A motor's holding brake needs a disc that turns with the shaft and is clamped when the power goes off. From the fixed steel plate's friction face, which has a 34 mm bore and is 1.9 mm thick, the released steel armature lies 2.7 mm back and must leave 0.2 mm of free gap; the disc slides on a 19 mm square hub with R2 corners, full-sized from 3 mm in front of that face to 1.3 mm behind it, and three spacers come in to radius 19.75 mm. Springs clamp it with 118 N, it must hold 1.5 N m with under 0.7 degree of play on the hub, it runs free at 5000 rpm, and 50,000 are made a year.

With only 118 N, torque must come from radius and friction. The disc is 38 mm across, 0.75 mm clear of the spacers. Its armature side is recessed by 0.3 mm inside 34 mm, so both faces bear at a mean radius of 18 mm: 2 x 118 x 0.42 x 0.018 = 1.78 N m. This needs a phenolic lining with a friction of at least 0.42 on dry steel.

The disc is pressed hot in a shut mould. Both rings are then faced to 2.5 mm, because the thickness sets the gap, and the square is broached 0.08 mm over the hub. That gives about 0.6 degree of play.

The hub reaches only 1.3 mm past the plate's face. A 32 mm boss therefore runs 1.8 mm forward through the plate's bore and doubles the full grip to 2.6 mm. A 0.5 mm chamfer at its mouth finds the hub.

The part in CadQuery (millimetres):

```python
"""Friction disc."""

import cadquery as cq

HUB_SQUARE = 19
HUB_R = 2
DISC_T = 2.5
PLATE_BORE = 34
DISC_D, DISC_RECESS, DISC_BOSS_D, DISC_BOSS_L, DISC_PLAY, DISC_MOUTH = 38, 0.3, 32, 1.8, 0.08, 0.5


def rounded_square(side, radius):
    return cq.Sketch().rect(side, side).vertices().fillet(radius)


rim, ring, boss, top, floor = DISC_D / 2, PLATE_BORE / 2, DISC_BOSS_D / 2, DISC_T, DISC_T - DISC_RECESS
square, corner = HUB_SQUARE + DISC_PLAY, HUB_R - 0.5

disc = (
    cq.Workplane("XZ")
    .polyline([
        (0, -DISC_BOSS_L), (boss - 0.05, -DISC_BOSS_L), (boss, 0), (rim, 0),
        (rim - 0.05, top), (ring, top), (ring - DISC_RECESS, floor), (0, floor),
    ])
    .close()
    .revolve(360, (0, 0, 0), (0, 1, 0))
)
bore = (
    cq.Workplane("XY", origin=(0, 0, -DISC_BOSS_L))
    .placeSketch(rounded_square(square, corner))
    .extrude(DISC_BOSS_L + DISC_T)
)
# a chamfer finds the hub
mouth = (
    cq.Workplane("XY", origin=(0, 0, -DISC_BOSS_L))
    .placeSketch(rounded_square(square + 2 * DISC_MOUTH, corner + DISC_MOUTH))
    .extrude(DISC_MOUTH + 0.1, taper=45)
)

result = disc.cut(bore).cut(mouth)
```
